This part takes the elbow reducer's torque to the robot's forearm. Zero is the reducer's output face, positive outward.

- Reducer: output ring 70 mm outside, 51 mm bore, twelve M3 threads on a 62 mm circle. An O-ring in its face, 53 mm bore and 1 mm thick, seals against your part.
- Lip seal: runs on 90 mm diameter, between 1 and 5 mm. It stays still while your part turns.
- Fixed housing: ends at 11 mm.
- Forearm casting, aluminium: flat face at 14.45 mm, 74 mm pilot bore 5.5 mm deep, rim 90 mm across. A 3 mm dowel joins the faces on a 79.5 mm circle at 90 degrees.
- Clamp: a two-piece V clamp, 86 mm bore, between 11.5 and 18 mm, wedges your rim to the casting's with 15 degree flanks and presses the faces with about 21 kN.
- Cable tube: 20 mm, pressed in from the reducer side. Its wires are tied to a bracket with two M2 screws, 9 mm apart on a line 11.1 mm from the axis, on the dowel's side.

Peak torque is 107 Nm. Grease must stay inside. Yearly need: 600.

Torque enters through a ring of screws and leaves through a thin clamped rim, so I choose 7075-T6 bar, turned and drilled. 

A 6 mm plate bolts to the reducer. Each of the twelve M3 screws sees 107 / 0.031 / 12 = 290 N at peak torque, and their heads sit in a 70 mm recess. A boss of 50.96 mm, 2 mm long, centres the plate in the reducer and lengthens the cable tube's bore to 8 mm.

The outside is 89.94 mm, smooth where the seal runs. Beyond it a groove down to 85 mm leaves the clamp's rim, 1.2 mm thick at its edge and 1.9 mm at its root, with the 15 degree flank. With friction of 0.15 at a mean radius of 41 mm, 21 kN holds about 129 Nm, so the faces carry the torque and the dowel only sets the angle. A spigot of 73.94 mm, 5 mm long, centres the forearm. Two M2 threads in the recess take the tie bracket.

Bare aluminium is too soft for the lip seal, which would wear a groove and let grease out. So I have the seal's track hard anodised 0.03 mm thick and polished to Ra 0.2 to 0.8 µm. Half of the layer grows outward, so the track is turned to 89.91 mm first and ends at 89.94 mm. All else is masked, so that bores and threads keep their size and the clamped faces their friction.

The model, in CadQuery:

```python
"""Elbow output flange. The reducer's output face lies at z = -63, and outward is -z."""

import math
import cadquery as cq

SLIP = 0.04
CASTING_SLIP = 0.06
LEAD = 0.5  # lead-in chamfer
EDGE = 0.3  # the same on thin walls
RUN_GAP = 0.5  # between faces that turn past each other
PITCH = {2: 0.4}
CLEAR = {3: 3.4}
DOWEL = 3
DOWEL_TIGHT = 2.98
DOWEL_SEAT = 5
SPIGOT = 5  # length of the centring spigots, this flange's among them
FLANK, RIM_HEIGHT, RIM_ROOT, RIM_EDGE = 15, 2.5, 0.3, 0.2  # the conical rims of a seam
TAB_SCREWS = (8, 4.5)

tube = 20  # cable tube at its ends
bundle = 6.2  # of the wires in it

seam = -74  # z of the turning seam
ring = 6  # width of the nose ring
band = 7
screw = 3
flange = 90
flange_plate = 6
flange_recess = 70
flange_screws = 12
rims = (1.8, 1.2)  # thickness at the crest, of the casting's rim and of the output flange's
spline_circle = 62
teeth = 51  # diameter of the mesh

clamp_width = band - RUN_GAP
clamp_middle = seam - RUN_GAP - clamp_width / 2
seam_face = clamp_middle + (rims[0] - rims[1]) / 2
crest = flange - CASTING_SLIP
neck = flange - 2 * RIM_HEIGHT
pilot = flange_recess + 4
gear_front = seam + ring + SPIGOT
flange_floor = gear_front - flange_plate


def outline(*corners):
    """Corners (diameter, z) or (diameter, z, chamfer) of a turned section, as points (radius, z)."""
    plain, points = [(c[0] / 2, c[1]) for c in corners], []
    for k, (corner, here) in enumerate(zip(corners, plain)):
        if len(corner) == 2:
            points.append(here)
            continue
        for other in (plain[k - 1], plain[(k + 1) % len(plain)]):
            share = corner[2] / math.dist(here, other)
            points.append(tuple(a + (b - a) * share for a, b in zip(here, other)))
    return points


def cutter(d, depth, pilot, pilot_depth):
    """A seat or thread with its drilled pilot, from the mouth at the origin up along z."""
    points = outline((0, 0), (d, 0), (d, depth), (pilot, depth), (pilot, pilot_depth), (0, pilot_depth + 0.18 * pilot))
    return cq.Workplane("XZ").polyline(points).close().revolve(360, (0, 0), (0, 1))


def rim_flank(d):
    """Diameter and z of a point on the flange's flank"""
    return d, clamp_middle + (sum(rims) + (crest - d) * math.tan(math.radians(FLANK))) / 2


tip, spigot = seam_face - SPIGOT, pilot - CASTING_SLIP
back = gear_front + 2
root = rim_flank(neck)

# finished sizes: the seal's track is turned to 89.91, then hard anodised 0.03 thick and polished
points = outline(
    (flange_recess, flange_floor),
    (flange_recess, tip, LEAD),
    (spigot, tip, LEAD),
    (spigot, seam_face),
    (crest, seam_face, RIM_EDGE),
    (*rim_flank(crest), RIM_EDGE),
    root,
    (neck, seam),
    (crest, seam),
    (crest, gear_front, 1),
    (teeth - SLIP, gear_front),
    (teeth - SLIP, back, LEAD),
    (tube, back, EDGE),
    (tube, flange_floor),
)
section = (
    cq.Sketch()
    .polygon([*points, points[0]])
    .vertices(cq.selectors.NearestToPointSelector((root[0] / 2, root[1], 0)))
    .fillet(RIM_ROOT)
)
part = cq.Workplane("XZ").placeSketch(section).revolve(360, (0, 0, 0), (0, 1, 0))

# spline screws
part = part.cut(
    cq.Workplane("XY", origin=(0, 0, flange_floor))
    .polarArray(spline_circle / 2, 0, 360, flange_screws)
    .circle(CLEAR[screw] / 2)
    .extrude(flange_plate + 0.5)
)

# dowel
dowel = cutter(DOWEL_TIGHT, DOWEL_SEAT, DOWEL_TIGHT - 0.2, DOWEL_SEAT + 1)
part = part.cut(dowel.translate((0, (neck - DOWEL - 2.5) / 2, seam_face)))

# tie bracket
tap = cutter(2, 4.5, 2 - PITCH[2], 4.5 + 3 * PITCH[2])
for side in (1, -1):
    part = part.cut(tap.translate((side * TAB_SCREWS[1], bundle / 2 + TAB_SCREWS[0], flange_floor)))

result = part
```
